- Carries the rotor of a small 12 V fan at 2,200 rpm in two ball bearings.
- Datum: the outer face of the rear bearing, z = 0, rising toward the rotor.
- Bearings: bore 3 mm, width 4 mm, from z = 0 and z = 8.4. The inner rings are slipped on by hand.
- Retaining ring for a 2.3 mm groove: 0.6 mm thick, lying against the rear bearing at z = -0.6 to 0. A spring loads it with about 2.5 N.
- Plastic rotor hub: moulded round the other end from z = 15.9; its outer face is at z = 21.2.
- A label closes the housing at z = -2.4 and must not be touched.
- 40,000 a year.

The bearings have to slide on, yet the rotor must not rattle, so the diameter is 2.99 mm, 0.01 mm under the bore. That calls for grinding. The steel is stainless 420, turned, hardened and then ground, so that the bearing rings don't wear it.

The length is 21.4 mm. The rear end stops 0.7 mm short of the label. The other end reaches 3.8 mm into the hub and leaves 1.5 mm of plastic over it.

The groove is 0.7 mm wide, 0.1 mm more than the ring, with the extra on the bearing's side, so the ring can lie flat against the bearing. Beyond it 1.1 mm of shaft remains to hold the ring against 2.5 N. Both ends have a 0.3 mm chamfer; the rear one leads the bearings on.

The part in FreeCAD (millimetres):

```python
"""Shaft. z = 0 is its rear end, 1.7 mm behind the brief's datum, and z rises toward the rotor.

SHAFT_Z and BEARING_Z are measured from the housing's outer face, 2.6 mm behind that datum.
"""

import FreeCAD as App
import Part
from FreeCAD import Vector

SHAFT_D = 2.99
SHAFT_Z = 0.9
SHAFT_L = 21.4
RING_GROOVE = 2.3
RING_T = 0.6
BEARING_Z = (2.6, 11)


def shaft_profile():
    r, g, z = SHAFT_D / 2, RING_GROOVE / 2, BEARING_Z[0] - SHAFT_Z
    return [
        (0, 0),
        (r - 0.3, 0),
        (r, 0.3),
        (r, z - RING_T),
        (g, z - RING_T),
        (g, z + 0.1),
        (r, z + 0.1),
        (r, SHAFT_L - 0.3),
        (r - 0.3, SHAFT_L),
        (0, SHAFT_L),
    ]


points = [Vector(x, 0, z) for x, z in shaft_profile()]
profile = Part.Face(Part.makePolygon(points + points[:1]))
result = profile.revolve(Vector(0, 0, 0), Vector(0, 0, 1), 360)
Part.show(result)
```
